Needed: the piece that joins a fuse link's contact blade to its four silver strips, inside a ceramic body. Zero is the blade's middle; x runs across its thickness, y along its width.

- Blade: 6 × 20 mm, both edges tapering at 30° a side to a 2 mm nose radius. Its root reaches 6 mm inward from the gasket face, and is brazed in.
- Two M4 × 10 screws at x ±8.5, y 0 pull the piece against gasket and end plate, which take up 3 mm of their length.
- Strip tabs, 10 mm wide, are spot welded to the inner face at x ±9, between 4 and 10.5 mm either side in y.
- The cavity is 38 mm square with 12 mm corner radii, centred at y −1.2.
- A brass cup, 5.6 mm across, stands at y −14.7.
- Load: 250 A, and 4 N·m about x when the link is pulled.
- 200,000 a year.

The piece is a fork of 6 mm copper, 31 × 26.5 mm. Its slot is open toward the cup, so a die can notch it while cropping the strip, and the blade slides in from the side. A gap of 0.05 mm draws in the braze. The joint covers about 200 mm², which is 1.2 A/mm² at 250 A.

Behind the blade's nose, 5 mm of copper joins the two arms. Each arm is wide enough for one M4 thread, 6 mm long, and for two strip tabs.

The front edge stops at y −11.5, 0.4 mm short of the cup. From there to the screws is the lever for the pull: 4000 / 11.5 = 350 N, shared by two screws.

The back corners are cut off by 4 mm. Left square they would foul the cavity's corner radii; cut, they clear by 1.8 mm. Silver plating follows the braze.

The model, in OpenSCAD:

```openscad
// Blade foot.

$fn = 96;

BLADE_T = 6;
BLADE_W = 20;
LEAD_ANGLE = 30;
NOSE_R = 2;
FLANK_R = 4;
FOOT_L = 31;
FOOT_T = 6;
FOOT_CORNER = 4;
BRAZE_GAP = 0.05;
FOOT_FRONT = 11.5;  // from the blade's middle
FOOT_BACK = 15;
SCREW_PITCH = 17;
SCREW_D = 4;

eps = 0.01;

// Points on an arc about c, from angle a to angle b.
function arc(c, r, a, b) =
    let (n = ceil($fn * (b - a) / 360))
    [for (i = [0 : n]) c + r * [cos(a + (b - a) * i / n), sin(a + (b - a) * i / n)]];

// Slot for the blade's root: tapers to a round nose at the back, runs out straight toward the cup.
module blade_slot(grow = 0) {
    x = BLADE_T / 2 + grow;
    nose = NOSE_R + grow;
    flank = FLANK_R + grow;
    apex = BLADE_W / 2 - NOSE_R + nose / sin(LEAD_ANGLE);
    y = apex - x / tan(LEAD_ANGLE);
    flank_y = y - flank * tan(LEAD_ANGLE / 2);

    polygon(concat(
        [[-x, -FOOT_FRONT - eps], [x, -FOOT_FRONT - eps]],
        arc([x - flank, flank_y], flank, 0, LEAD_ANGLE),
        arc([0, BLADE_W / 2 - NOSE_R], nose, LEAD_ANGLE, 180 - LEAD_ANGLE),
        arc([flank - x, flank_y], flank, 180 - LEAD_ANGLE, 180)
    ));
}

// A fork round the blade's root, open toward the cup.
module foot_outline() {
    x = FOOT_L / 2;
    difference() {
        polygon([
            [-x, -FOOT_FRONT],
            [x, -FOOT_FRONT],
            [x, FOOT_BACK - FOOT_CORNER],
            [x - FOOT_CORNER, FOOT_BACK],
            [FOOT_CORNER - x, FOOT_BACK],
            [-x, FOOT_BACK - FOOT_CORNER]
        ]);
        blade_slot(BRAZE_GAP);
    }
}

module foot() {
    translate([0, 0, -FOOT_T])
        linear_extrude(FOOT_T)
            difference() {
                foot_outline();
                for (side = [-1, 1])
                    translate([side * SCREW_PITCH / 2, 0])
                        circle(d = SCREW_D);
            }
}

foot();
```
